We need a seal between a vacuum gripper's housing and the suction plate below it. Both are 178 x 222 mm with 5 mm corners, and hard stops hold them 1 mm apart.

From the centre of the plate, the chamber opening is 168 x 202 mm with 12 mm corners, joined with a centred 76 x 212 mm opening with 7 mm corners. Keep clear of the four 8 mm round stops at (±83, ±105) and the 4 mm dowels at (71, -106) and (-71, 106).

The chamber runs down to -80 kPa in a dusty hall. Only the four screws through the stops close the joint, so the seal must not need much force. Quantity: 500 a year.

With only four screws round an 800 mm edge, a solid rubber sheet would press too hard near the corners and too little between them. Closed-cell EPDM sponge suits the job better. At 1.5 mm thick it is squeezed by a third in the 1 mm gap, which takes roughly 100 N per screw.

The outline follows the housing and the inside follows the chamber, so the whole rim seals. The band is 5 mm wide along the long sides and at the ends of the central opening.

Holes of 8.4 mm round the stops and 4.4 mm round the dowels leave 0.2 mm all round. The dowels locate the sponge during assembly, so it isn't caught under a stop, where it would change the gap.

It is a flat shape with one thickness, so a steel-rule die cuts outline, opening and holes in one stroke.

The part in CadQuery (millimetres):

```python
"""Plate gasket."""

import cadquery as cq

LENGTH, WIDTH, CORNER_R = 178, 222, 5
GASKET_T = 1.5
LAND_D, LAND_PLAY = 8, 0.4  # the corner screws clamp the plate to four lands as high as the gap
SCREW_INSET = 6
CORNERS = [(i * (LENGTH / 2 - SCREW_INSET), j * (WIDTH / 2 - SCREW_INSET)) for i in (1, -1) for j in (1, -1)]
DOWELS = [(71, -106), (-71, 106)]
DOWEL_D = 4
CHAMBER_L, CHAMBER_W, CHAMBER_R, BAY_L, BAY_W, POCKET_R = 168, 202, 12, 76, 212, 7


def rounded_plate(length, width, radius):
    return cq.Workplane("XY").rect(length, width).extrude(GASKET_T).edges("|Z").fillet(radius)


chamber = rounded_plate(CHAMBER_L, CHAMBER_W, CHAMBER_R).union(rounded_plate(BAY_L, BAY_W, POCKET_R))
gasket = (
    rounded_plate(LENGTH, WIDTH, CORNER_R)
    .cut(chamber)
    .faces(">Z")
    .workplane(origin=(0, 0, GASKET_T))
    .pushPoints(CORNERS)
    .hole(LAND_D + LAND_PLAY)
    .pushPoints(DOWELS)
    .hole(DOWEL_D + LAND_PLAY)
)

result = gasket
```
